Two feed shafts in a small gearbox turn against each other at 45 rpm. Each carries one of these gears, and the two are identical; 3,000 are needed yearly.

- Shafts: 12 mm diameter, 72 mm apart, each with a 4 × 4 × 16 mm parallel key to DIN 6885.
- Room along the shaft: 22 mm between a shoulder and a shim.
- Driver of the right-hand gear: 36 teeth, module 1.5, 20°, 12 mm wide, at 63 mm centres. Its teeth lie in the 12 mm next to the shim.
- The right-hand gear drives the left-hand one.
- Torque: 6.7 N m running, 8.7 N m when a shaft jams.
- The housing leaves a 78 mm round pocket for each gear.
- Grease for life; no access in service.

The centres settle the teeth: 72 mm between equal gears of module 1.5 gives 48, and 48 with 36 gives the 63 mm to the driver. The tip diameter is 75 mm, 1.5 mm clear of the pocket.

At 8.7 N m the tooth force is 8.7 / 0.036 = 242 N. On a 12 mm face that bends the tooth by about 242 / (12 × 1.5 × 0.41) = 33 MPa, so plain C45 does without hardening. It is turned, hobbed, broached and blackened.

A hub of 26 × 10 mm fills the rest of the 22 mm, so shoulder and shim hold the gear with no screw. It also gives the 16 mm key its full length, which the 12 mm of teeth would not. Each tooth is 0.12 mm thin for backlash, because centres and grease need some room.

The model, in build123d:

```python
"""Screw gear."""

import math
from build123d import *

UP = (0, 0, 1)
SIDES = (-1, 1)
MODULE = 1.5
BACKLASH = 0.12
SCREW_TEETH = 48
GEAR_FACE = 12
GEAR_HUB = (26, 10)
SHAFT = 12
KEY = (4, 16)
KEY_WAY = 1.8


def polar(radius, degrees):
    return radius * math.cos(math.radians(degrees)), radius * math.sin(math.radians(degrees))


class Teeth(BaseSketchObject):
    """A 20 degree involute spur gear with a tooth on X."""

    def __init__(self, count):
        pitch = MODULE * count / 2
        base, root, tip = pitch * math.cos(math.radians(20)), pitch - 1.25 * MODULE, pitch + MODULE

        def half_tooth(r):
            involute = [math.tan(a) - a for a in (math.acos(base / pitch), math.acos(min(base / r, 1)))]
            return math.degrees((math.pi * MODULE / 2 - BACKLASH) / (2 * pitch) + involute[0] - involute[1])

        def point(r, tooth, side):
            return polar(r, 360 * tooth / count + side * half_tooth(r))

        start, edges = pitch - 0.85 * MODULE, []
        for k in range(count):
            for side in SIDES:
                edges.append(Edge.make_line(point(root, k, side), point(start, k, side)))
                edges.append(Edge.make_three_point_arc(*(point(r, k, side) for r in (start, pitch, tip))))
            edges.append(Edge.make_line(point(tip, k, -1), point(tip, k, 1)))
            edges.append(Edge.make_line(point(root, k, 1), point(root, k + 1, -1)))
        super().__init__(Face(Wire(edges)))


def block(xs, ys, zs, mode=Mode.ADD):
    with Locations(tuple(sum(span) / 2 for span in (xs, ys, zs))):
        Box(*(abs(b - a) for a, b in (xs, ys, zs)), mode=mode)


def rod(d, z0, z1, mode=Mode.ADD):
    with Locations((0, 0, (z0 + z1) / 2)):
        Cylinder(d / 2, abs(z1 - z0), mode=mode)


def spur_gear(teeth, face, hub, bore):
    """Teeth on z = 0, with the hub above them."""
    with BuildSketch() as wheel:
        Teeth(teeth)
    extrude(wheel.sketch, face, dir=UP)
    rod(hub[0], face, face + hub[1])
    rod(bore, 0, face + hub[1], Mode.SUBTRACT)


with BuildPart() as gear:
    spur_gear(SCREW_TEETH, GEAR_FACE, GEAR_HUB, SHAFT)
    block((0, SHAFT / 2 + KEY_WAY), (-KEY[0] / 2, KEY[0] / 2), (0, GEAR_FACE + GEAR_HUB[1]), Mode.SUBTRACT)  # DIN 6885

result = gear.part
```
